We need a lid over the encoder of a servo motor, which also carries the encoder's socket. Take the lid's seat on the aluminium rear shield as z = 0, rearward positive, y up.

The shield has a spigot 67.1 mm across and 4 mm high, with a 1.5 mm O-ring on a 65 mm groove floor. Its outline is 80 mm square, with a channel along each corner, 79.4 mm across opposite channels. The motor's four M6 bolts, with 10 mm heads on a 90 mm circle, go in through these channels, so the lid must leave them open. Four M2.5 threads for the lid lie on an 85 mm circle at 30 degrees and every quarter turn. Four other screws at 60 degrees, with heads 5.2 mm across and 3.1 mm high, must stay clear.

The encoder and its wires fill 62 mm diameter up to z = 15; the lid may reach z = 18. The socket, 23.2 x 13.5 mm, sits 42 mm above the axis, at x = 13.5 and z = 11.25. It has four 1.7 mm thread-forming screws on 18 x 9.2 mm, and seven wires below. Its gasket, 13.4 x 11.2 mm outside and 1 mm wide, seals on the lid round the wires.

IP67, 110 °C at the seat, 40,000 a year.

A lid with a side tower, a wire duct and screw holes is one moulding in glass-filled PBT, which stands the shield's heat. A single slide forms everything that opens at the tower's top.

The drum is 71.4 mm across with walls of about 2 mm, and ends at z = 18. Its bore opens to 68.3 mm at the mouth, wider than the fitted O-ring at 68 mm, and narrows over 1.1 mm, so the ring is squeezed gradually and not cut.

The flange is cut back at four places, which leaves at least 1 mm round the other screws' heads. The shield stays fastened when the lid comes off.

Thick plastic would sink, so a groove 3.5 mm deep cores the flange from below, and two pockets core the tower. They are 5.5 and 12 mm deep, as the drum falls away on one side; both stop short of the sealed room. The gate sits in a dimple at the centre, so its stub doesn't stand above the surface.

The part in FreeCAD (millimetres):

```python
"""Encoder cover."""

import math
import FreeCAD as App
import Part
from FreeCAD import Vector

FRAME = 80
LAND = 49.5  # width of each flat between the corner channels
LAND_R, CHANNEL_R, CHANNELS_ACROSS = 3.5, 4, 79.4  # the channels clear the 10 mm heads of ISO 4762 M6
HOUSING_L, SHIELD_T, COVER_T, BODY_L = 88, 5, 5.5, 111
SHIELD_AT = HOUSING_L
COVER_AT = SHIELD_AT + SHIELD_T
SCREW_CIRCLE = 85
COVER_ANGLE = 30
FRAME_SCREW_CLEAR = 2.9
MOULD_DRAFT = 1
LEAD_IN, RAMP_L = 0.5, 1.1  # the ramp that squeezes the O-ring: its rise in radius, and its length
COVER_H = BODY_L - COVER_AT
DRUM_D, DRUM_DRAFT, DRUM_EDGE_R, COVER_WALL, COVER_PARTING, COVER_EDGE_R = 71.4, 1.5, 1.2, 2, 4.5, 0.6
DRUM_ROOT_R, TOWER_ROOT_R = 0.6, 1
COVER_BORE = 67.3
NOTCH_X, NOTCH_Y, NOTCH_FILLET = 17.3, 33.2, 3  # the lugs over the shield screws are cut back to here
TOWER_X, TOWER_W, TOWER_TOP = 13.5, 23.4, 42
TOWER_D = COVER_H - COVER_PARTING
DIMPLE_D, DIMPLE_DEPTH, GATE_D = 3.4, 0.5, 1.6
DUCT_W, DUCT_D = 11, 8.8
TOWER_POCKET_W, TOWER_POCKET_D, TOWER_POCKET_DEPTHS = 2.6, 5, (5.5, 12)
CORING_R, CORING_W, CORING_DEPTH = 36.3, 2, 3.5  # groove under the flange
SIGNAL_AT = BODY_L - TOWER_D / 2
SIGNAL_SCREWS = (18, 9.2)
SIGNAL_POST_X = 9.1
SIGNAL_PILOT_D = 1.35
SIGNAL_PILOT_DEPTH = 5.8


def tan(degrees):
    return math.tan(math.radians(degrees))


def turn(x, y, degrees):
    """The point x, y turned about the axis."""
    c, s = math.cos(math.radians(degrees)), math.sin(math.radians(degrees))
    return x * c - y * s, x * s + y * c


def circle_of(radius, count, start):
    return [turn(radius, 0, start + 360 * k / count) for k in range(count)]


def corners(size):
    return [(sx * size[0] / 2, sy * size[1] / 2) for sx, sy in ((1, 1), (-1, 1), (-1, -1), (1, -1))]


def rounded(size, radius, x=0):
    """The corners of a rectangle with round corners, each as x, y and radius."""
    return [(x + cx, cy, radius) for cx, cy in corners(size)]


def outline(points, inset, z):
    """A wire round counterclockwise corners, each x, y and radius, moved in by inset."""
    arcs = []
    for k, (x, y, r) in enumerate(points):
        before, after = points[k - 1], points[(k + 1) % len(points)]
        corner = Vector(x, y, z)
        a = (Vector(before[0], before[1], z) - corner).normalize()
        b = (Vector(after[0], after[1], z) - corner).normalize()
        half = a.getAngle(b) / 2
        middle = (a + b).normalize()
        centre = corner + middle * (r / math.sin(half))
        start = corner + a * (r / math.tan(half))
        end = corner + b * (r / math.tan(half))
        convex = a.cross(b).z < 0
        radius = r - inset if convex else r + inset
        arcs.append((
            centre + (start - centre) * (radius / r),
            centre - middle * radius,
            centre + (end - centre) * (radius / r),
        ))
    edges = []
    for k, (start, middle, end) in enumerate(arcs):
        edges.append(Part.Arc(start, middle, end).toShape())
        edges.append(Part.LineSegment(end, arcs[(k + 1) % len(arcs)][0]).toShape())
    return Part.Wire(edges)


def drafted(points, amount, angle, z=0, inset=0):
    """An outline extruded with its walls leaning in by angle."""
    lean = abs(amount) * tan(angle)
    return Part.makeLoft([outline(points, inset, z), outline(points, inset + lean, z + amount)], True, True)


def frame_outline():
    """The square frame with its four corner channels, with one lug at each corner cut back."""
    half, land = FRAME / 2, LAND / 2
    foot = CHANNELS_ACROSS / math.sqrt(2) - land
    corner = [(half, land, LAND_R), (foot, land, CHANNEL_R), (foot + land - NOTCH_Y, NOTCH_Y, NOTCH_FILLET), (NOTCH_X, NOTCH_Y, NOTCH_FILLET), (NOTCH_X, half, NOTCH_FILLET)]
    return [(*turn(x, y, 90 * k), r) for k in range(4) for x, y, r in corner]


SIGNAL_SEAT = App.Placement(Vector(TOWER_X, TOWER_TOP, SIGNAL_AT - COVER_AT), App.Rotation(Vector(1, 0, 0), -90))


def drum_outline(inset, z):
    """Drum and tower in one wire, moved in by inset."""
    r, root = DRUM_D / 2 - inset, TOWER_ROOT_R + inset
    left, right = TOWER_X - TOWER_W / 2 + inset, TOWER_X + TOWER_W / 2 - inset
    back = 2 * TOWER_TOP - inset
    reach = r + root
    up = Vector(0, 0, z)

    def root_arc(x, side):
        """Points on the drum, in the middle and on the tower's wall."""
        centre = Vector(x, math.sqrt(reach**2 - x**2), 0)
        wall = Vector(-side, 0, 0)
        middle = (wall - centre * (1 / reach)).normalize()
        return centre * (r / reach) + up, centre + middle * root + up, centre + wall * root + up

    right_drum, right_middle, right_wall = root_arc(right + root, 1)
    left_drum, left_middle, left_wall = root_arc(left - root, -1)
    right_back, left_back = Vector(right, back, z), Vector(left, back, z)
    return Part.Wire([
        Part.Arc(left_drum, Vector(0, -r, z), right_drum).toShape(),
        Part.Arc(right_drum, right_middle, right_wall).toShape(),
        Part.LineSegment(right_wall, right_back).toShape(),
        Part.LineSegment(right_back, left_back).toShape(),
        Part.LineSegment(left_back, left_wall).toShape(),
        Part.Arc(left_wall, left_middle, left_drum).toShape(),
    ])


def cover_outside():
    """Flange, drum and tower, with the gate's dimple."""
    frame = frame_outline()
    drum = Part.makeLoft([drum_outline(0, COVER_PARTING), drum_outline(TOWER_D * tan(DRUM_DRAFT), COVER_H)], True, True)
    drum = drum.makeFillet(DRUM_EDGE_R, [e for e in drum.Edges if e.CenterOfMass.z > COVER_H - 0.01])

    # the blend at the foot of drum and tower
    disc = Part.makeCylinder(1.5 * FRAME, COVER_T - COVER_PARTING, Vector(0, 0, COVER_PARTING))
    shell = drum.fuse(disc).removeSplitter()
    foot = [e for e in shell.Edges if abs(e.CenterOfMass.z - COVER_T) < 0.01 and e.Length < 3 * FRAME]
    shell = shell.makeFillet(DRUM_ROOT_R, foot)

    # beyond the flange's flat top only the bare tower stays
    inside = drafted(frame, TOWER_D / 2, MOULD_DRAFT, COVER_PARTING, COVER_EDGE_R + 0.1)
    beyond = Part.makeBox(4 * FRAME, 4 * FRAME, TOWER_D / 2, Vector(-2 * FRAME, -2 * FRAME, COVER_PARTING))
    beyond = beyond.cut(inside).cut(drum)
    shell = shell.cut(beyond)
    shell = shell.cut(Part.makeBox(4 * FRAME, 2 * FRAME, 2 * COVER_H, Vector(-2 * FRAME, TOWER_TOP, -COVER_H / 2)))

    flange = drafted(frame, COVER_T - COVER_PARTING, MOULD_DRAFT, COVER_PARTING)
    flange = flange.makeFillet(COVER_EDGE_R, [e for e in flange.Edges if e.CenterOfMass.z > COVER_T - 0.01])
    flange = flange.fuse(drafted(frame, -COVER_PARTING, MOULD_DRAFT, COVER_PARTING))
    shell = shell.fuse(flange).removeSplitter()

    floor = Vector(0, 0, COVER_H - DIMPLE_DEPTH)
    dimple = Part.makeCone(DIMPLE_D / 2 - DIMPLE_DEPTH, DIMPLE_D / 2, DIMPLE_DEPTH, floor)
    gate = Part.makeCone(GATE_D / 2 + 0.05, GATE_D / 2, DIMPLE_DEPTH, floor)
    return shell.cut(dimple.cut(gate))


def cover_room():
    """The inside of the drum, and the groove that cores the flange"""
    top, r = COVER_H - COVER_WALL, COVER_BORE / 2
    depth = top - COVER_PARTING
    room = Part.makeCone(r - 0.04, r - 0.04 - depth * tan(DRUM_DRAFT), depth, Vector(0, 0, COVER_PARTING))
    room = room.makeFillet(1, [e for e in room.Edges if e.CenterOfMass.z > top - 0.01])
    seat = Part.makeCone(r, r - 0.04, COVER_PARTING - RAMP_L, Vector(0, 0, RAMP_L))
    ramp = Part.makeCone(r + LEAD_IN, r, RAMP_L)
    lean = CORING_DEPTH * tan(2 * MOULD_DRAFT)
    groove = Part.makeCone(CORING_R + CORING_W / 2, CORING_R + CORING_W / 2 - lean, CORING_DEPTH)
    groove = groove.cut(Part.makeCone(CORING_R - CORING_W / 2, CORING_R - CORING_W / 2 + lean, CORING_DEPTH))
    return room.fuse(seat).fuse(ramp).fuse(groove)


def tower_hollows():
    """The duct for the harness, two pockets and four pilot holes"""
    hollows = [drafted(rounded((DUCT_W, DUCT_D), 1.5), -17, MOULD_DRAFT)]
    for side, depth in zip((-1, 1), TOWER_POCKET_DEPTHS):
        pocket = rounded((TOWER_POCKET_W, TOWER_POCKET_D), 0.8, side * (SIGNAL_POST_X - 0.5))
        hollows.append(drafted(pocket, -depth, MOULD_DRAFT))
    for x, y in corners(SIGNAL_SCREWS):
        hollows.append(Part.makeCylinder(SIGNAL_PILOT_D / 2, SIGNAL_PILOT_DEPTH, Vector(x, y, -SIGNAL_PILOT_DEPTH)))
    return [hollow.transformed(SIGNAL_SEAT.toMatrix()) for hollow in hollows]


def cover_holes():
    r = (FRAME_SCREW_CLEAR + 0.1) / 2
    return [Part.makeCone(r, r - COVER_T * tan(0.6), COVER_T, Vector(x, y, 0)) for x, y in circle_of(SCREW_CIRCLE / 2, 4, COVER_ANGLE)]


cover = cover_outside()
cover = cover.cut(cover_room())
for hollow in tower_hollows() + cover_holes():
    cover = cover.cut(hollow)

result = cover.removeSplitter()
Part.show(result)
```
